- Fixed half of a splash cover on a lift's moving arm; it carries a sealed control unit.
- Datum: middle of the enclosure's base on the arm's flat face, x along the arm, y across. The arm's face runs from y = -45 to 35.
- Control unit: 116 x 48 x 60 mm high, with two fixing holes for M4, 130 mm apart.
- Leads leave the arm at x = 72, y = -5 through a grommet 24 mm across.
- A removable cover of 1.5 mm sheet closes the top, front and both ends. Outside it is 210 x 90 x 84 mm, its top stands 85 mm above the arm, and it is held by M4 screws at x = ±70, y = 31.
- An M4 earth point is needed.
- Hair and splashes; 1,500 a year.

The cover takes four sides, which leaves a base and a back for this half. I fold both from one 1.5 mm DC01 sheet: a back 206.4 x 83.5 mm and a base 88.2 mm deep. With the cover off, the unit is open at the top, front and ends for a nut driver.

The back also has 22 mm lips at both ends and along the top. They sit inside the cover with 0.3 mm at each end, so splashes meet a lap along the back's ends and top. The box is not tight, though: the fold reliefs leave a 4 mm square opening at each corner of the back, and the cover ends 1 mm above the arm, with no lip behind most of that edge. Water and fine hair can get in, so the unit has to rely on its own seal; the gap under the cover lets water out again. The top lip takes two clinch nuts for the cover's screws, since 1.5 mm is too thin to tap.

Pressed M4 studs in the base hold the unit and the earth tag, so no screw enters the arm. A 30 mm hole clears the grommet. The chassis is laser cut, folded, welded to the arm and powder coated with it.

CAD program (FreeCAD, mm):

```python
"""Box chassis, drawn lying on its back.

The origin is the middle of the back's outer face: x runs along the arm, y up from the arm and z to the front.
From the brief's datum, y across the arm is 45 - z here, and the height above the arm is y + 41.75.
The pan's floor is the back, and its wall at -y is the base.
"""

import math

import FreeCAD as App
import Part
from FreeCAD import Vector

ARM_TUBE = (80, 40, 3)
THIN = 1.5
RELIEF, CORNER_GAP = 1, 0.3  # at the corners of folded sheet
GROMMET_HOLE = 20
BOX_WAY = 418
BOX_AT, BOX_L, BOX_W, BOX_H = 346, 210, 90, 85
BOX_OFF = (BOX_W - ARM_TUBE[0]) / 2
CHASSIS_L, CHASSIS_H, CHASSIS_D, CHASSIS_LIP = BOX_L - 2 * (THIN + CORNER_GAP), BOX_H - THIN, BOX_W - THIN - CORNER_GAP, 22  # it laps inside the lid
LID_SCREWS = [(-70, 31), (70, 31)]
UNIT_AT = (-20, -15)
UNIT_FEET = 130
UNIT_STUDS = [(UNIT_AT[0] + s * UNIT_FEET / 2, UNIT_AT[1]) for s in (-1, 1)]
EARTH_AT = (90, -28)
CLINCH_HOLE = 5.4
STUD_HOLE = 4
CHASSIS_PAN = (CHASSIS_L, CHASSIS_H, THIN, {0: CHASSIS_LIP, 180: CHASSIS_LIP, 90: CHASSIS_LIP, 270: CHASSIS_D})


def drilled(blank, holes):
    for (x, y, z), d, depth in holes:
        blank = blank.cut(Part.makeCylinder(d / 2, depth, Vector(x, y, z), Vector(0, 1, 0)))
    return blank


def pan(length, width, t, walls):
    """Folded sheet, floor on z = 0, inner radius t, with square reliefs where the four walls meet."""
    half = {0: length / 2, 90: width / 2, 180: length / 2, 270: width / 2}

    body = Part.makeBox(length - 4 * t, width - 4 * t, t, Vector(2 * t - length / 2, 2 * t - width / 2, 0))
    for side, height in walls.items():
        out = half[side]
        bend = out - 2 * t
        y = half[(side + 90) % 360] - t - CORNER_GAP
        k = math.sqrt(0.5)
        outer = Part.Arc(
            Vector(bend, -y, 0),
            Vector(bend + 2 * t * k, -y, 2 * t * (1 - k)),
            Vector(out, -y, 2 * t),
        ).toShape()
        upright = Part.makePolygon([
            Vector(out, -y, 2 * t),
            Vector(out, -y, height),
            Vector(out - t, -y, height),
            Vector(out - t, -y, 2 * t),
        ])
        inner = Part.Arc(
            Vector(out - t, -y, 2 * t),
            Vector(bend + t * k, -y, t * (2 - k)),
            Vector(bend, -y, t),
        ).toShape()
        end = Part.makeLine(Vector(bend, -y, t), Vector(bend, -y, 0))
        profile = Part.Face(Part.Wire([outer, *upright.Edges, inner, end]))
        wall = profile.extrude(Vector(0, 2 * y, 0))
        body = body.fuse(wall.rotated(Vector(0, 0, 0), Vector(0, 0, 1), side))

    r = 2 * t + RELIEF
    for x in (-length / 2, length / 2):
        for y in (-width / 2, width / 2):
            body = body.cut(Part.makeBox(2 * r, 2 * r, 2 * r, Vector(x - r, y - r, -r)))
    return body.removeSplitter()


holes = [(*at, STUD_HOLE) for at in (*UNIT_STUDS, EARTH_AT)] + [(BOX_WAY - BOX_AT, -BOX_OFF, GROMMET_HOLE + 10)]
floor = [((x, -CHASSIS_H / 2, BOX_W / 2 - y), d, THIN) for x, y, d in holes]
lip = [((x, CHASSIS_H / 2 - THIN, BOX_W / 2 - y), CLINCH_HOLE, THIN) for x, y in LID_SCREWS]

result = drilled(pan(*CHASSIS_PAN), floor + lip)
Part.show(result)
```
